A cart's drive wheels need a tread that grips sealed concrete in dusty halls for 16 hours a day at up to 0.79 m/s. The axle is 75 mm above the floor. The steel core's rim is 120 mm across and 38 mm wide, knurled, with two grooves 2 mm deep and 5 mm wide that start 8 and 25 mm from the inner face. Each wheel normally carries 430 N, briefly 1,330 N when the other one hangs free, and pulls with up to 400 N. It also scrubs whenever the unit swivels, for it then rolls in a tight circle round the column and its tread twists on the floor. Two per unit make 600 a year.

Grip and wear under constant scrubbing point to cast polyurethane rubber, 90 Shore A: hard enough to carry the load on a narrow tread and tough against cuts. It is poured round the primed core in a two-part mould, so no separate ring has to be stretched or glued on.

The axle's height sets the outside at 150 mm, which leaves 15 mm of rubber over the rim. The tread is 38 mm wide, with 5 mm radii at both edges; they keep the edges from tearing as the wheel scrubs. The flat 28 mm between them carries 15 N per millimetre in normal running.

Inside, the rubber fills the two grooves with ribs 2 mm high, which hold it sideways even if the bond weakens. The pull loads the bond lightly: 400 N at the tread is 500 N at the rim, spread over 14,300 mm², or 0.035 MPa.

The grip falls short of the full pull. 400 N under a load of 430 N needs a friction coefficient of 0.93, and polyurethane on dusty sealed concrete gives about 0.5, so the wheel slips at about 215 N. No other tread gives 0.93 in dust either, so there is no cure at the brief's load. The full pull needs about 800 N on each wheel. The tread can carry that, but the unit's spring must then take about 1,390 N of the cart's weight at ride height instead of 650 N. No 20 mm die spring, the widest that fits the column, gives that with the lift's stroke still to come, so the column must be wider. The lift must be stronger too: raising 1,600 N on its 10 mm crank takes 16 N m, and it is rated at 10 N m and limited to 15. The lead engineer must choose between a wider column with a stronger spring and lift, under a cart that can spare the weight, and a pull of only 200 N at each wheel. Until then, the drive's designer is asked to set both wheel motors' drivers to a peak of 11 A instead of 22 A. That limits each wheel to 15 N m, or 200 N, which needs a coefficient of 0.47; above about 16 N m the tread will spin and wear.

The part in CadQuery (millimetres):

```python
"""Tyre."""

import cadquery as cq

WHEEL_D, WHEEL_W, TYRE_EDGE_R = 150, 38, 5
CORE_D = 120
RIM_GROOVE_D, RIM_GROOVES = 116, ((8, 13), (25, 30))  # they hold the tyre sideways, and a knurl holds it against turning

RIM = [(CORE_D, 0), *(p for low, high in RIM_GROOVES for p in ((CORE_D, low), (RIM_GROOVE_D, low), (RIM_GROOVE_D, high), (CORE_D, high))), (CORE_D, WHEEL_W)]

tyre = (
    cq.Workplane("XZ")
    .polyline([(d / 2, z) for d, z in [(WHEEL_D, 0), (WHEEL_D, WHEEL_W), *reversed(RIM)]])
    .close()
    .revolve(360, (0, 0, 0), (0, 1, 0))
    .edges("%CIRCLE")
    .edges(cq.selectors.RadiusNthSelector(-1))
    .fillet(TYRE_EDGE_R)
)

result = tyre
```
